At the motor's end of two belt axes, one block must stop a runaway carriage and support the free end of the motor's shaft.

Measure from the middle of the block's seat: x outward along the axis, y across, z up.

- M4 threads in the seat at y ±33. Shoulders 1.5 mm high bound the seat at y ±40.5. On the tighter axis, rails end at x -7 and a wall stands at x 8.
- Shaft: 8 mm, upright at x -27, from the motor's face at z -10 to z 15. Its pulley's rim, 23 mm across, ends at z 9.8; a boss 10.4 mm across goes on to z 10.3, against the bearing's inner ring.
- The belt pulls the pulley inward with 260 N at z 1.
- Bearing: 8 x 16 x 5 mm, with a flange 18 across and 1.1 thick.
- The carriage passes over at z 16, its guide blocks outside y ±17. Below it hang a belt anchor, outside y ±10.4, which halts at x -39.5, and other parts, which halt at x -47 or short of it. The carriage's end halts at x -12.
- Past that it meets a 30 x 10 x 7 mm rubber pad; worst hit 13 kg at 0.6 m/s.
- On one axis, a strip lies on z 26, with M3 screws at y ±24.
- Yearly need: 600.

Only 5.7 mm lies between pulley and passing carriage, and the bearing needs 5. So the arm is exactly as thick as the bearing, from z 10.3 to 15.3, and the carriage clears it by 0.7 mm, the pulley's rim by 0.5 mm.

With the shaft held at the motor's face and here, the bearing takes about 260 × 11 / 22.8 = 125 N. The belt pulls along the arm, which therefore works mostly in tension. It is 23 mm wide, leaves 3.5 mm round the bore (2.3 mm at the bearing's flange), and has 6 mm fillets at its root.

The bore is 16.02 mm, for bonding, since a press fit would pinch the thin ring. The 4.5 mm screw holes let the shaft centre the block before it is tightened.

The body is 12 x 80 x 26 mm. A pocket 6 mm deep holds the pad 4 mm proud, so contact comes 2 mm past the stroke. Even with the pad crushed flush, the belt anchor misses the arm's round end by 0.8 mm. Block and arm are milled in one piece from 6061 plate, in two set-ups.

CAD program (FreeCAD, mm):

```python
"""Bearing block. At the motor's end. Its arm carries the shaft beyond the pulley, and the shaft centres it before its screws are tightened"""

import FreeCAD as App
import Part
from FreeCAD import Vector

SIDES = (-1, 1)
PITCH = {3: 0.5, 4: 0.7, 5: 0.8, 6: 1, 8: 1.25}
CORE = {3: 2.5, 4: 3.3, 5: 4.2, 6: 5, 8: 6.8}
CLEAR = {3: 3.4, 4: 4.5, 5: 5.5, 6: 6.6, 8: 9}
COUNTERBORE = {3: 6, 4: 8, 5: 10, 6: 11.5, 8: 14.5}
SLIP = 0.02

BELT_FLOOR = 7.5
RAIL_GAUGE = 66
BLOCK_TOP = 16
MOTOR_IN = 27
FLANGE_T = 0.8
BELT_W = 15
BELT_FLOAT = 0.5
BELT_LOW = 1 - BELT_FLOOR
BELT_MID, WHEEL_H, WHEEL_BOSS = BELT_LOW + BELT_W / 2, BELT_W + 2 * (BELT_FLOAT + FLANGE_T), 0.5
WHEEL_LOW = BELT_MID - WHEEL_H / 2
BEARING_688 = (8, 10.6, 16, 5)
RIM_D, RIM_T = 18, 1.1  # the flange of an F688
ARM_W, ARM_ROOT, ARM_T, ARM_LOW = 23, 6, BEARING_688[3], WHEEL_LOW + WHEEL_H + WHEEL_BOSS
SHAFT_BEARING_AT = Vector(-MOTOR_IN, 0, ARM_LOW)
STOP_T = 12
STOP_W = 80
STOP_H = 26
STOP_SCREWS = [Vector(0, s * RAIL_GAUGE / 2, 18) for s in SIDES]
BUFFER_W = 30
BUFFER_SUNK = 6
BUFFER_LOW = BLOCK_TOP + 0.5
BEAM_STRIP_T = 2
STRIP_SCREWS = [Vector(0, s * 24, STOP_H + BEAM_STRIP_T) for s in SIDES]


def slab(w, d, z0, z1, r=0, at=Vector(0, 0, 0)):
    """A rectangle about the z axis of at, with corners of radius r, from z0 to z1."""
    s = Part.makeBox(w, d, z1 - z0, at + Vector(-w / 2, -d / 2, z0))
    if r:
        s = s.makeFillet(r, [e for e in s.Edges if e.BoundBox.XLength < 0.01 and e.BoundBox.YLength < 0.01])
    return s


def drill(shape, places, d, z0, z1):
    for p in places:
        shape = shape.cut(Part.makeCylinder(d / 2, z1 - z0, p + Vector(0, 0, z0)))
    return shape


def clearance(shape, places, size, grip, sunk=0):
    """Holes for screws that bear at their places; with sunk, in counterbores."""
    shape = drill(shape, places, CLEAR[size], -grip, 0)
    if sunk:
        shape = drill(shape, places, COUNTERBORE[size], 0, sunk)
    return shape


def tapped(shape, places, size, grip, depth, blind=True):
    """Threads that begin grip under the screws' heads; a blind one has its tapping hole three pitches deeper."""
    shape = drill(shape, places, size, -grip - depth, -grip)
    if blind:
        shape = drill(shape, places, CORE[size], -grip - depth - 3 * PITCH[size], -grip - depth)
    return shape


def end_block():
    """Holds the rubber pad, and on one axis the strip."""
    s = slab(STOP_T, STOP_W, 0, STOP_H)
    s = s.cut(slab(2 * BUFFER_SUNK, BUFFER_W + 8, BUFFER_LOW, STOP_H, 3.5, Vector(-STOP_T / 2, 0, 0)))
    s = clearance(s, STOP_SCREWS, 4, STOP_SCREWS[0].z, STOP_H)
    return tapped(s, STRIP_SCREWS, 3, BEAM_STRIP_T, 8)


def arm():
    root, end, r = -STOP_T / 2, -MOTOR_IN, ARM_W / 2
    a, b = Vector(root, r, ARM_LOW), Vector(end, r, ARM_LOW)
    c, d = Vector(end, -r, ARM_LOW), Vector(root, -r, ARM_LOW)
    outline = Part.Wire([
        Part.LineSegment(a, b).toShape(),
        Part.Arc(b, Vector(end - r, 0, ARM_LOW), c).toShape(),
        Part.LineSegment(c, d).toShape(),
        Part.LineSegment(d, a).toShape(),
    ])
    return Part.Face(outline).extrude(Vector(0, 0, ARM_T))


support = end_block().fuse(arm()).removeSplitter()
support = support.makeFillet(ARM_ROOT, [
    e for e in support.Edges
    if e.BoundBox.XLength < 0.01 and e.BoundBox.YLength < 0.01
    and abs(e.CenterOfMass.x + STOP_T / 2) < 0.01
    and abs(abs(e.CenterOfMass.y) - ARM_W / 2) < 0.01
])
support = drill(support, [SHAFT_BEARING_AT], BEARING_688[2] + SLIP, 0, ARM_T)
support = drill(support, [SHAFT_BEARING_AT], RIM_D + 0.4, ARM_T - RIM_T, ARM_T)

result = support
Part.show(result)
```
